The front of a small synchronous motor has to be closed by a part that carries the rotor's front bush and fixes the motor to a gearbox. Angles are taken about the rotor's axis. The gearbox presents three M3 screws at 30°, 150° and 270° on a 22 mm radius, entering from its side by up to 4.3 mm. The bush is 9.03 mm across and must pass right through. A steel can, 58 mm inside and 60 mm outside, slides over from behind, and its rim is rolled over the front face. The can has a lead opening 19 mm wide, open to the rim and centred at 65°; notches may be cut in its rim. The can must not turn, and must be earthed through this part. The bush load is about 45 N and the reaction torque 0.13 Nm. Production is 60,000 a year.

A flat part with holes is a stamping, and galvanised steel conducts to earth and resists rust. The loads are small, so the screw threads set the thickness: 3 mm gives an M3 thread six turns, with no nuts inside the motor.

The disc is 57.9 mm across, 0.05 mm clear of the can all round. Four ears reach out to 60 mm and sit in notches in the can's rim. When the rim is rolled over between them, it pulls the ears against the notch floors. That clamps steel on steel, stops the can turning and earths it.

Three ears are 8 mm wide. The fourth stands at the lead opening and is 25 mm wide, so it bears on 3 mm of can at each side of the gap. The 9 mm bush hole is reamed and the threads are tapped in a jig after blanking.

The part in OpenSCAD (millimetres):

```openscad
// Front plate.

$fn = 180;

CAN_D = 60;
CAN_T = 1;
CAN_BORE = CAN_D - 2 * CAN_T;
STATOR_D = CAN_BORE - 0.1;
PLATE_T = 3;
EARS = [[0, 25], [90, 8], [180, 8], [270, 8]];  // [angle, width]
MOTOR_SCREW_D = 3;
KEY_R = 22;
PLATE_HOLES = [for (a = [30, 150, 270]) polar(KEY_R, a)];
ROTOR_BUSH_D = 9;
LEAD_ANGLE = 65;

function polar(r, angle) = [r * cos(angle), r * sin(angle)];

module outline() {
    intersection() {
        union() {
            circle(d = STATOR_D);
            for (ear = EARS)
                rotate(LEAD_ANGLE + ear[0])
                    translate([0, -ear[1] / 2])
                        square([CAN_D, ear[1]]);
        }
        circle(d = CAN_D);
    }
}

module plate() {
    linear_extrude(PLATE_T)
        difference() {
            outline();
            circle(d = ROTOR_BUSH_D);
            for (p = PLATE_HOLES)
                translate(p)
                    circle(d = MOTOR_SCREW_D);
        }
}

plate();
```
